A depth camera looks over the back of each robot hand. It needs a holder that is clamped between the wrist's tool flange and the hand's adapter, both 56 mm across. Each robot has two: 200 a year.

Datum: the flange's centre; x forward along the hand, z toward the camera, y to the left.
- Four M5 screws on a 31.5 mm circle, at 45° to the axes, and a 20 mm pilot pass through the joint.
- A locating pin on the same circle has a collar 6.5 mm across and 2.8 thick, which must lie inside the holder. On one arm it sits toward +z, on the other toward +y.
- Camera: 90 × 25 × 25 mm, 75 g. Its underside is at z = 72.5, with two M3 threads, 6 deep, at x = 21, y = ±18.
- The adapter's front faces must stay free.
- Assume knocks of 50 N on the camera, at z = 85.
- It is in plain sight beside a white arm.

One bent sheet can be both the clamped disc and the camera's shelf, so there is no second joint to slip. I choose 3 mm 5052, which bends cleanly to an inner radius of 4 mm. The thickness also swallows the pin's 2.8 mm collar with 0.2 to spare.

The disc matches the 56 mm flange and runs into an upright 50 mm wide. A knock of 50 N, 57 mm above the disc's edge, bends it with 2.85 N m. On a section modulus of 50 × 3²/6 = 75 mm³ that is 38 MPa, well under the alloy's yield.

Two 7 mm holes take the collar in either position, so one part serves both arms. The pilot passes a 20.2 mm hole with slight play, because flange and adapter centre each other directly.

The shelf ends at x = 27. Its two M3 screws are countersunk from below, so their heads stay flush above the hand. Laser cutting needs no tool, and after tumbling the mast is painted white. Both faces of the 56 mm disc are masked and stay bare: the four M5 screws carry the hand through them, and paint in that joint would creep and let the screws slacken.

The model, in CadQuery:

```python
"""Camera mast."""

import math
import cadquery as cq

CLEARANCE = {2: 2.4, 2.5: 2.9, 3: 3.4, 4: 4.5, 5: 5.5, 6: 6.6, 8: 9}
SUNK_HEAD = 2.24  # ISO 10642: head over thread diameter
BRACKET_T, BRACKET_R = 3, 4
CAMERA = (90, 25, 25)
DIAMOND_COLLAR_D = 6.5
TOOL_PCD = 31.5
TOOL_PILOT = 20
WRIST_CLOCK = {"right": -90, "left": 0}  # where the locating pin sits on each arm: -90 is toward +y, 0 toward +z
ADAPTER_D = 56
CAMERA_Z = 85
MAST_W = 50
MAST_LEDGE = (27, 21)
MAST_SCREWS = 36


def sin(angle):
    return math.sin(math.radians(angle))


def cos(angle):
    return math.cos(math.radians(angle))


def around(pcd, angles):
    """Points on a bolt circle."""
    return [(pcd / 2 * cos(a), pcd / 2 * sin(a)) for a in angles]


MAST_KNEE = (BRACKET_T + BRACKET_R, CAMERA_Z - CAMERA[2] / 2 - BRACKET_T - BRACKET_R)


def mast_upright():
    """The upright on the tool flange (x is up)."""
    return (
        cq.Workplane(cq.Plane(origin=(0, 0, 0), xDir=(0, 0, 1), normal=(1, 0, 0)))
        .circle(ADAPTER_D / 2)
        .extrude(BRACKET_T)
        .moveTo(MAST_KNEE[0 + 1] / 2, 0)
        .rect(MAST_KNEE[1], MAST_W)
        .extrude(BRACKET_T)
        .moveTo(0, 0)
        .circle(TOOL_PILOT / 2 + 0.1)
        .cutBlind(BRACKET_T)
        .polarArray(TOOL_PCD / 2, 45, 360, 4)
        .circle(CLEARANCE[5] / 2)
        .cutBlind(BRACKET_T)
        .pushPoints(around(TOOL_PCD, WRIST_CLOCK.values()))
        .circle((DIAMOND_COLLAR_D + 0.5) / 2)
        .cutBlind(BRACKET_T)
    )


def mast_ledge():
    """The quarter bend, and the ledge under the camera running forward from it."""
    x, z = MAST_KNEE
    inner, outer = BRACKET_R, BRACKET_R + BRACKET_T
    return (
        cq.Workplane("XZ")
        .moveTo(x - outer, z)
        .threePointArc((x - outer * cos(45), z + outer * sin(45)), (x, z + outer))
        .lineTo(MAST_LEDGE[0], z + outer)
        .lineTo(MAST_LEDGE[0], z + inner)
        .lineTo(x, z + inner)
        .threePointArc((x - inner * cos(45), z + inner * sin(45)), (x - inner, z))
        .close()
        .extrude(MAST_W / 2, both=True)
    )


ledge_underside = cq.Plane(origin=(MAST_LEDGE[1], 0, MAST_KNEE[1] + BRACKET_R), xDir=(1, 0, 0), normal=(0, 0, -1))

mast = (
    mast_upright()
    .union(mast_ledge())
    .copyWorkplane(cq.Workplane(ledge_underside))
    .pushPoints([(0, -MAST_SCREWS / 2), (0, MAST_SCREWS / 2)])
    .cskHole(CLEARANCE[3], SUNK_HEAD * 3, 90)
)

result = mast
```
